A drone's spray lance is held at one place only, on a crossbar of its landing gear. This piece is the body between the two. The bar's axis is x at z = 0; the lance crosses it along y at z = 58.

- Crossbar: carbon tube, 24 mm outside.
- Two caps, each 28 mm wide, grip the bar from below at x = ±42; their M5 threads are at y = ±19.
- One cap, 44 x 52 mm, grips the 14 mm lance from above; its M5 screws stand at (±14, ±17).
- Each clamp needs a 1.5 mm gap between its halves.
- The lance reaches 1.6 m forward and pulls down with about 9 N m at rest. The jet pushes back with 29 N.
- The lance's elevation is set by turning the clamps on the bar.

Keep it light. Wet surroundings. 200 a year.

At 200 a year, with two bores at right angles that must grip well, the saddle is milled from 6061.

It stands on two feet, 28 mm wide and 84 mm apart between centres. They hold the lance straight ahead better than one block in the middle would, and spread the grip on the carbon bar. Between them the underside arches up to z = 24, clear of the bar.

A 44 mm wide tower rises to the lance. Everything is 52 mm deep, so the lance has a long seat against its own droop.

Feet and tower are joined by bridges 6.8 mm thick between their fillets. Each twists under half of the 9 N m: 3 x 4,500 / (52 x 6.8²) = 5.6 MPa.

A 14 mm hole through the tower saves about 20 g between the seats. The lance's screws have blind threads, 10 mm deep; the feet are drilled through for theirs.

The part in FreeCAD (millimetres):

```python
"""Lance saddle."""

import FreeCAD as App
import Part
from FreeCAD import Vector

BAR_D = 24
SADDLE_HALF, SADDLE_D, FOOT_X, FOOT_W, FOOT_H, FOOT_SCREW_Y = 56, 52, 42, 28, 30, 19
TOWER_HALF = 22
CLAMP_GAP = 1.5
LANCE_Z = 58
SADDLE_ARCH_Z = 24
SADDLE_WINDOW_Z = 39
SADDLE_WINDOW_D = 14
LANCE_SCREWS = [(x, y) for x in (-14, 14) for y in (-17, 17)]
REAR_LANCE_D = 14
PITCH = {3: 0.5, 4: 0.7, 5: 0.8, 6: 1.0, 8: 1.25}
CLEAR = {3: 3.4, 4: 4.5, 5: 5.5, 6: 6.6, 8: 9}
DOWN = (0, 0, -1)


def hole(shape, point, along, d, depth):
    """A hole from point."""
    return shape.cut(Part.makeCylinder(d / 2, depth, Vector(*point), Vector(*along)))


def blind_thread(shape, point, along, d, depth):
    """A tapped hole, drilled three pitches deeper than its thread."""
    shape = hole(shape, point, along, d, depth)
    return hole(shape, point, along, d - PITCH[d], depth + 3 * PITCH[d])


def prism(points, depth):
    """A solid centred on XZ through corners (x, z) or (x, z, radius)."""
    corners = [Vector(p[0], -depth / 2, p[1]) for p in points]
    solid = Part.Face(Part.makePolygon(corners + corners[:1])).extrude(Vector(0, depth, 0))
    for x, z, radius in (p for p in points if len(p) == 3):
        middle = Vector(x, 0, z)
        edges = [e for e in solid.Edges if e.CenterOfMass.distanceToPoint(middle) < 0.001]
        solid = solid.makeFillet(radius, edges)
    return solid


def both_sides(half):
    """An outline from its half at +x."""
    return half + [(-p[0], *p[1:]) for p in reversed(half)]


FOOT_SCREWS = [(x, y) for x in (-FOOT_X, FOOT_X) for y in (-FOOT_SCREW_Y, FOOT_SCREW_Y)]

split_z, top = CLAMP_GAP / 2, LANCE_Z - CLAMP_GAP / 2
foot_in = FOOT_X - FOOT_W / 2
outline = both_sides([(foot_in, SADDLE_ARCH_Z, 6.2), (foot_in, split_z), (SADDLE_HALF, split_z), (SADDLE_HALF, FOOT_H, 4), (TOWER_HALF, FOOT_H, 5), (TOWER_HALF, top)])

part = prism(outline, SADDLE_D)
part = hole(part, (0, -SADDLE_D / 2, LANCE_Z), (0, 1, 0), REAR_LANCE_D, SADDLE_D)
part = hole(part, (0, -SADDLE_D / 2, SADDLE_WINDOW_Z), (0, 1, 0), SADDLE_WINDOW_D, SADDLE_D)
part = hole(part, (SADDLE_HALF, 0, 0), (-1, 0, 0), BAR_D, 2 * SADDLE_HALF)
for x, y in FOOT_SCREWS:
    part = hole(part, (x, y, FOOT_H), DOWN, CLEAR[5], FOOT_H)
for x, y in LANCE_SCREWS:
    part = blind_thread(part, (x, y, top), DOWN, 5, 10)

result = part
Part.show(result)
```
